- Design the metal parts of a plug-in fuse, T 250 mA, for the 24 V DC logic supply of a frequency converter: two end contacts and the conductor that joins them through a glass tube.
- The tube is 4.7 mm outside, 3.4 mm in the bore and 19.5 mm long. Its middle is the datum for what follows.
- Two spring clips hold the fuse, centred 7.4 mm to either side. Each is 5.2 mm wide. Its jaws are curved to a radius of 2.6 mm and stand 4.7 mm apart when free.
- The clips' end stops stand 10.7 mm to either side.
- The user pulls the fuse out by hand, square to its length and with power off, at an estimated 20 N.
- Air in the cabinet reaches 40 °C.
- 1,000 sets a year.

Each contact is a cap drawn from brass sheet and nickel-plated. C260 draws well into a cup this deep.

The caps are 5.2 mm across, which matches the jaws' radius, so they touch along an arc. They also spread the free jaws by 0.5 mm, and that gives the contact force. On a 4.7 mm tube this leaves a wall of 0.25 mm.

Over the tube's 19.5 mm, two end walls of 0.25 mm make the fuse 20 mm long. It has 0.7 mm to each end stop. The caps are 5.1 mm long and reach from 4.9 to 10 mm from the middle, so the jaws bear on metal over nearly their whole width. Between the caps 9.8 mm of glass stays bare. The outer end edges are rounded to 0.25 mm.

A 0.3 mm wire on the axis shows the conductor's path. At twice the fuse's rating it carries only 0.5/0.071 = 7 A/mm² and wouldn't melt, so the real melting section must still be set by test.

The model, in OpenSCAD:

```openscad
// Logic fuse. The two caps and the element between them, along x.

$fn = 96;

FUSE_L = 20;
FUSE_CAP_D = 5.2;
FUSE_CAP_L = 5.1;
FUSE_TUBE_D = 4.7;
FUSE_WIRE = 0.3;
FUSE_CAP_T = (FUSE_CAP_D - FUSE_TUBE_D) / 2;
eps = 0.01;

// Half section from the axis out, with the outer end corners rounded
module blank() {
    hull() {
        translate([0, -FUSE_L / 2])
            square([FUSE_CAP_D / 2 - FUSE_CAP_T, FUSE_L]);
        for (s = [-1, 1])
            translate([FUSE_CAP_D / 2 - FUSE_CAP_T, s * (FUSE_L / 2 - FUSE_CAP_T)])
                circle(r = FUSE_CAP_T);
    }
}

module link() {
    rotate([0, 90, 0])
        rotate_extrude() {
            difference() {
                blank();
                translate([-eps, -(FUSE_L / 2 - FUSE_CAP_L)])
                    square([FUSE_CAP_D / 2 + 2 * eps, FUSE_L - 2 * FUSE_CAP_L]);
                translate([-eps, -(FUSE_L / 2 - FUSE_CAP_T)])
                    square([FUSE_TUBE_D / 2 + eps, FUSE_L - 2 * FUSE_CAP_T]);
            }
            translate([0, -FUSE_L / 2])
                square([FUSE_WIRE / 2, FUSE_L]);
        }
}

link();
```
